Inside a robot's elbow, a 1.7 kg servo hangs on four M4 posts and pulls a toothed belt with up to 250 N straight down; it must be able to shift by 3 mm to tension that belt. From the motor's axis, the posts stand at (±35, −2) and (±35, 22) mm, and the motor has a Ø50 pilot and four plain M5 holes on Ø70 at 45°. A small connector bracket needs M3 threads at (38.5, −15.5) and (38.5, −25.5). The opening is 90 mm wide and ends 33 mm above the axis, and cables turn 37 mm below it; 200 a year.

The motor's holes are plain, so I put the threads in the plate, which saves loose nuts. That favours steel: 4.76 mm of S235 gives the M5 screws about six full turns. The plate is laser-cut, tapped in a jig and zinc plated.

Four upright slots, 4.8 mm wide with 3 mm of travel, sit over the posts. The fitter slides plate and motor together, then tightens the M4 screws. At about 3 kN each they hold 4 × 3,000 × 0.15 = 1.8 kN by friction, well above the belt's 250 N.

A Ø50.4 hole locates the motor's pilot. The outline is 86 × 62 mm, which passes the opening and stays clear of the cables even at the ends of the travel. One lower corner leaves room for the bracket's two M3 threads.

CAD program (CadQuery, mm):

```python
"""J4 motor plate."""

import cadquery as cq

CLEARANCE = {3: 3.4, 4: 4.5, 5: 5.5, 6: 6.6, 8: 9, 10: 11, 12: 13.5, 16: 17.5}

ELBOW_OFFSET = 80
MID_SQUARE, MID_PILOT, MID_PCD = 60, 50, 70
J4_BELT_CENTRES = 46.5
J4_MOTOR_Z = ELBOW_OFFSET + J4_BELT_CENTRES
MOTOR_SLOT = 3
J4_PLATE, J4_PLATE_T = (86, 62, 3), 4.76
J4_PLATE_BOLTS = [(x, y) for x in (-35, 35) for y in (-2, 22)]  # M4
J4_MOTOR_BOLT = 5
LEAD_BRACKET_BOLT = 3
LEAD_BRACKET_BOLTS = [(MID_SQUARE / 2 + 0.5 + 8, 106 - J4_MOTOR_Z + y) for y in (-5, 5)]

width, height, corner = J4_PLATE
slot_d = CLEARANCE[4] + 0.3

result = (
    cq.Workplane("XY")
    .box(width, height, J4_PLATE_T, centered=(True, True, False))
    .edges("|Z")
    .fillet(corner)
    .faces(">Z")
    .workplane(origin=(0, 0, 0))
    .tag("top")
    .hole(MID_PILOT + 2 * 0.2)
    # holes drawn out by the travel that tensions a belt
    .workplaneFromTagged("top")
    .pushPoints(J4_PLATE_BOLTS)
    .slot2D(MOTOR_SLOT + slot_d, slot_d, 90)
    .cutThruAll()
    # tapped holes for the motor and the lead bracket
    .workplaneFromTagged("top")
    .polarArray(MID_PCD / 2, 45, 360, 4)
    .hole(J4_MOTOR_BOLT)
    .workplaneFromTagged("top")
    .pushPoints(LEAD_BRACKET_BOLTS)
    .hole(LEAD_BRACKET_BOLT)
)
```
